When a child opens a toy's battery cover, the screw has to stay in the cover, even under a 20 N pull. Design the small retainer that goes onto the screw from below. The screw is a 2.3 mm tapping screw and passes through a 2.5 mm hole. From the cover's underside, a round recess 5.2 mm wide and 0.8 mm deep surrounds that hole, and when the cover is shut a flat boss closes the recess. The screw goes 5.8 mm into that boss, and the cover, hooked in at its far edge, is free to lift with the screw. The retainer is fitted once, with a screwdriver and fingers, and must let the screw turn and rise at each change of cells. 50,000 a year.

The screw can hold its own retainer if it cuts its thread in it. A plain ring with a 1.8 mm bore gives the 2.3 mm thread a quarter of a millimetre of bite all round, and it turns with the screw in the recess. Because the ring lies against the recess's floor, the screw can't rise through the cover; it lifts the cover's edge with it as it leaves the boss. The cover mustn't be held down meanwhile, or the ring may stand still and the screw wind itself out of it and come loose. The toy's instructions have to say so.

The outside is 4.8 mm: loose enough to spin in 5.2 mm, and far too wide for the 2.5 mm hole. The thickness is 0.7 mm, which is 0.1 mm less than the depth of the recess. A ring of the full 0.8 mm would leave nothing for moulding scatter: 0.05 mm on the ring and as much on the recess would hold the cover 0.1 mm off its seat. The thinner ring has room for just that much.

Acetal suits it because it is tough enough to take a formed thread in a thin ring without splitting and slides easily on the cover. A 20 N pull over a cylinder of 2.3 × π × 0.7 = 5.1 mm² shears it at 4.0 MPa, which is low even with only part of the thread engaged. The ring is moulded flat and gated at its rim.

The part in CadQuery (millimetres):

```python
"""Washer. Grips the lid's screw under the lid, so that it stays there."""

import cadquery as cq

WASHER_D, WASHER_BORE_D, WASHER_T = 4.8, 1.8, 0.7   # the screw forms its thread in the bore; the lid's recess is 0.1 deeper


result = (
    cq.Workplane("XY")
    .circle(WASHER_D / 2)
    .circle(WASHER_BORE_D / 2)
    .extrude(WASHER_T)
)
```
